Design the housing of a small dry compass that sits in the front of a locket fob. Heights are from its underside, in mm.

It goes in from behind, into an 11.2 bore that runs from 0.7 to 3.4 in a brass collar 0.6 thick. A thin plate with an 11.6 hole lies on the collar's end; its underside is at 0.5, and the housing must hold it there. A thumb on the glass pushes the housing back out with 20 N.

Inside: a dial 9.9 across and 0.5 thick; a needle reaching 4.5 from the centre, whose cap tops out at 2.05 above the dial; and a glass 10.4 across and 0.7 thick, with a 0.3 edge and a bevel to an 8.2 flat. Lint must stay out, the glass needs guarding from scratches, and nothing may be magnetic. Yellow gold in look. 300 a year.

Turned from brass C260: non-magnetic, true to size, and ductile enough for its rim to be rolled over the glass after gilding.

The body is 11.23 mm, 0.03 mm tight, and grips over 1.5 mm of the bore. At a loose 0.012 mm the collar still gives about 6.3 MPa, so 0.15 × 6.3 × π × 11.2 × 1.5 ≈ 50 N holds against the thumb's 20. Above 2.2 mm the body tapers to 11.1 mm as a lead-in. A 12.4 mm flange, 0.5 mm high, ends the pressing stroke and holds the plate.

The floor is 0.3 mm and the chamber 10 mm wide, which leaves the needle 0.5 mm. The glass rests on a step at 3.05 mm, 0.2 mm above the cap. Its recess is 10.47 mm. The rim closes over the bevel to a 10 mm window, against lint, and stands 0.1 mm above the glass as a guard.

The model, in CadQuery:

```python
"""Compass cup."""

import cadquery as cq

COLLAR_D = 12.4
RIM_D, WINDOW_D, SEAT_D, GLASS_FLAT_D = 11.1, 10, 11.2, 8.2
GRIP, GRIP_Z, LEAD_IN = 0.03, 2.2, 0.5  # the grip alone bears a thumb on the glass; plating adds to it
FLANGE_H, FLANGE_EDGE, CUP_FLOOR, ROOM_D = 0.5, 0.2, 0.3, 10
GLASS_D, GLASS_T, GLASS_EDGE = 10.4, 0.7, 0.3
GLASS_SEAT_D, GLASS_Z, GUARD = 10.47, 3.05, 0.1  # the rim stands above the glass
RIM_Z = GLASS_Z + GLASS_T + GUARD

body, bead = (SEAT_D + GRIP) / 2, (RIM_D - WINDOW_D) / 4
bevel = (GLASS_T - GLASS_EDGE) / (GLASS_D - GLASS_FLAT_D)
lip = [(d / 2, GLASS_Z + GLASS_EDGE + bevel * (GLASS_D - d)) for d in (GLASS_SEAT_D, WINDOW_D)]
wall = [(RIM_D / 2, RIM_Z - bead), (RIM_D / 2, GRIP_Z + LEAD_IN), (body, GRIP_Z), (body, FLANGE_H),
        (COLLAR_D / 2, FLANGE_H), (COLLAR_D / 2, 0), (0, 0), (0, CUP_FLOOR), (ROOM_D / 2, CUP_FLOOR),
        (ROOM_D / 2, GLASS_Z), (GLASS_SEAT_D / 2, GLASS_Z), *lip, (WINDOW_D / 2, RIM_Z - bead)]

cup = (
    cq.Workplane("XZ")
    .polyline(wall)
    .threePointArc(((RIM_D + WINDOW_D) / 4, RIM_Z), wall[0])  # the rim, rolled over the glass
    .close()
    .revolve(360, (0, 0, 0), (0, 1, 0))
    .faces("<Z")
    .edges()
    .chamfer(FLANGE_EDGE)
)

result = cup
```
